At each end of a flat air cylinder, a soft stop catches the oval piston and also seals the cover to the tube. It lies in a round-ended recess 72 x 36, whose floor is z = 0; the tube's end, with a 68 x 32 bore, comes down to z = 1.5 around the edge, the piston must stop at z = 4.5, a 20 mm rod passes through the centre at one end, and air enters through a 4.2 mm hole at x = 28.5, y = -8.5 and must reach the piston while it is parked. Landings bring 0.8 J and about 5.4 kN at -10 to 60 °C, on a piston face that, at one end, loses 330 mm² to hollows outside its middle 30 mm, and one piece, 6,000 a year, should suit both ends and go in either way round.

One moulding in TPU does both jobs, since the material is tough enough to land on and soft enough to seal. Every step rises from a flat back, so a simple two-plate mould makes it.

- **Rim:** 71.8 x 35.8, which leaves 0.1 a side in the recess. It is 1.9 high and squeezed to 1.5, about 21 per cent.
- **Pads:** two, 4.5 high, within a 60 x 24 oval. Their 680 mm² carry 5.4 kN at about 8 MPa, or 15 MPa where the piston's hollows leave 350 mm².
- **Air:** the pads stay 4 mm inside the bore's outline, so a channel runs round them. The 30 mm hub between them is 0.8 lower and lets air across the middle.
- **Holes:** 22.5 in the centre clears the rod by 1.25 a side. Two 4.5 mm air holes lie half a turn apart, so one always meets the feed.

CAD program (CadQuery, mm):

```python
"""Bumper. Stop and cover gasket in one. Its back is z = 0; the rim is drawn unsqueezed."""

import cadquery as cq

BORE_W, BORE_T = 68, 32  # the area of a 50 mm round piston
AIR_X = 28.5
AIR_Y = -8.5
RECESS_OVER = 2
BUMPER_PLAY = 0.1
RIM_H, PAD_H, HUB_H = 1.9, 4.5, 3.7  # the tube's pilot squeezes the rim to 1.5
PAD_UNDER = 4
HUB_D, BUMPER_HOLE_D, VENT_D = 30, 22.5, 4.5


def oval(over=0.0):
    """Width and thickness of the bore's outline, moved outward by over."""
    return BORE_W + 2 * over, BORE_T + 2 * over


# Web, whose rim the tube's pilot pinches
web = cq.Workplane("XY").slot2D(*oval(RECESS_OVER - BUMPER_PLAY)).extrude(RIM_H)

# Two pads on which the piston lands, with a low hub between them
hub = cq.Workplane("XY").circle(HUB_D / 2).extrude(HUB_H)
pads = (
    cq.Workplane("XY")
    .slot2D(*oval(-PAD_UNDER))
    .extrude(PAD_H)
    .cut(cq.Workplane("XY").circle(HUB_D / 2).extrude(PAD_H))
)

# The rod's hole, and an air hole for either way round
holes = (
    cq.Workplane("XY")
    .circle(BUMPER_HOLE_D / 2)
    .pushPoints([(AIR_X, AIR_Y), (-AIR_X, -AIR_Y)])
    .circle(VENT_D / 2)
    .extrude(PAD_H)
)

result = web.union(hub).union(pads).cut(holes)
```
